The transformer bays have a shallow ridged roof, and at each end a triangle stays open between the gate lintel and the roof sheets. Please close it. The piece also carries the purlin ends and lets out the hottest air, which gathers above the gate louvres.

Take the middle of the lintel's top as datum. The lintel is 2440 mm long. The underside of the roof is 6 mm above it at both ends and rises at 7° to 156 mm in the middle.

Three purlins, 40 wide and 60 high, butt against the inner face: one at the ridge, its underside 94 mm up, and one 711 mm to each side, close under the sheet. Snow of 1.5 kPa brings 1.6 kN from the ridge purlin and 2.1 kN from each outer one, all to be passed down to the lintel.

It stands outdoors, IP23. A 12 mm test finger must not enter. We need 80 a year.

I cut this from flat 2 mm S235 sheet by laser. It is welded to lintel, purlins and roof, so it needs no folds, and at 80 a year a press tool would not pay.

The outline follows the roof: 2440 mm long, 6 mm high at the ends and 156 mm at the ridge. The purlins can then butt against plain sheet and the roof lies on the sloping edges.

For the air there are thirty upright slots, 10 x 60 mm, at 30 mm pitch. Ten millimetres keeps the finger out. They sit in the middle 880 mm, where the roof is highest, and reach from 20 to 80 mm above the lintel. That leaves 14 mm of whole sheet under the ridge purlin, and the outer purlins stand over unslotted sheet.

Upright slots leave 20 mm webs that work as short columns. If a single web took the whole ridge load, it would see 1600 / (20 x 2) = 40 MPa. Driven rain at the slots is still to be tested for IP23.

The part in FreeCAD (millimetres):

```python
"""Gable."""

import math
import FreeCAD as App
import Part
from FreeCAD import Vector

SHEET = 2
FRAME_W = 2440
ROOF_PITCH = 7
OVERHANG = 50
ROOF_RISE = math.tan(math.radians(ROOF_PITCH))
VENT_W = 10
VENT_PITCH = 30
GABLE_VENTS, GABLE_VENT_H, GABLE_VENT_Z = 30, 60, 50


def row(count, pitch, middle=0):
    return [middle + (k - (count - 1) / 2) * pitch for k in range(count)]


def slab(wire):
    """Extrudes a wire, drawn on the YZ plane, over the sheet's thickness."""
    solid = Part.Face(wire).extrude(Vector(SHEET, 0, 0))
    return solid.translated(Vector(-SHEET / 2, 0, 0))


def outline(points):
    corners = [Vector(0, y, z) for y, z in points]
    return Part.makePolygon(corners + corners[:1])


def oblong(w, h, y, z):
    r = w / 2
    bottom, top = z - h / 2 + r, z + h / 2 - r
    a, b = Vector(0, y + r, bottom), Vector(0, y + r, top)
    c, d = Vector(0, y - r, top), Vector(0, y - r, bottom)
    return Part.Wire([
        Part.LineSegment(a, b).toShape(),
        Part.Arc(b, Vector(0, y, top + r), c).toShape(),
        Part.LineSegment(c, d).toShape(),
        Part.Arc(d, Vector(0, y, bottom - r), a).toShape(),
    ])


half, low = FRAME_W / 2, OVERHANG * ROOF_RISE
gable = slab(outline([(-half, 0), (half, 0), (half, low), (0, low + half * ROOF_RISE), (-half, low)]))
vents = [slab(oblong(VENT_W, GABLE_VENT_H, y, GABLE_VENT_Z)) for y in row(GABLE_VENTS, VENT_PITCH)]
gable = gable.cut(Part.makeCompound(vents))  # the hottest air leaves here

result = gable
Part.show(result)
```
